The fork carrier of a crane turns half a circle about an upright shaft. Two identical horizontal arms, 511 mm apart in height, tie its fork plate to hubs on that shaft. Design the arm.

Counting from the shaft's axis toward the fork plate:
- The hub has a spigot 100 mm in diameter and 20 mm long that goes into the arm and is welded.
- The plate's back is at 155 mm. Two upright stiffeners stand on it from 125 to 155 mm, with inner faces 210 mm either side of the middle.
- At either end of the swing, the boom's nose plate stands beside the arm: 130 mm to one side of the axis, reaching up to 104 mm toward the fork plate.

The upper arm may carry the whole 14 kN of pallet and forks. The overhanging load also pulls or pushes each arm with 20 kN along its length. Turning takes up to 975 N·m. Eighty a year.

The arm has to be narrow beside the boom and wide at the fork plate. A flat profile does both, laser-cut from 20 mm S355 and welded at each end.

Round the hub it is 150 mm across, which clears the nose plate by 55 mm. From 125 mm out it spreads into wings 420 mm wide that fit between the stiffeners, so load passes straight into them. The wings start 21 mm beyond the nose plate's reach.

The upper arm's vertical load decides the thickness. At 75 mm from the axis, where the narrow part ends, 14 kN gives 105 MPa. At the wings' root, 125 mm out and 250 mm wide, it is 105 MPa again. A 50 mm radius joins the two widths, and the stress peaks within it: 105 mm out the arm is only 170 mm wide, which makes 130 MPa. S355 of this thickness yields at 345 MPa, so 20 mm is enough.

The 20 kN along the arm is mild: beside the bore 990 mm² remain, so 20 MPa. The bore is 100.4 mm, which lets the hub drop in before welding and be bored in line with the other one afterwards.

The part in build123d (millimetres):

```python
"""Fork lug."""

from build123d import *

PLATE_X = 155
WEB_Y = 220
WEB_T = 20
WEB_DEEP = 30
FORK_LUG_T = 20
HUB_D = 150
HUB_SPIGOT = 100
CUT = Mode.SUBTRACT


def outline(*corners, mode=Mode.ADD):
    """A polygon in the open sketch; a corner's third number is its radius."""
    face = Face(Wire.make_polygon([c[:2] for c in corners]))
    for u, v, r in (c for c in corners if len(c) == 3 and c[2]):
        face = face.fillet_2d(r, [face.vertices().sort_by_distance((u, v))[0]])
    add(face if face.normal_at().Z > 0 else -face, mode=mode)


def circles(d, *centres, mode=CUT):
    with Locations(*centres):
        Circle(d / 2, mode=mode)


wing, back = WEB_Y - WEB_T / 2, PLATE_X - WEB_DEEP
with BuildPart() as plate:
    with BuildSketch():
        outline((0, -HUB_D / 2), (back, -HUB_D / 2, 50), (back, -wing), (PLATE_X, -wing), (PLATE_X, wing), (back, wing), (back, HUB_D / 2, 50), (0, HUB_D / 2))
        Circle(HUB_D / 2)
        circles(HUB_SPIGOT + 0.4, (0, 0))
    extrude(amount=FORK_LUG_T)

result = plate.part
```
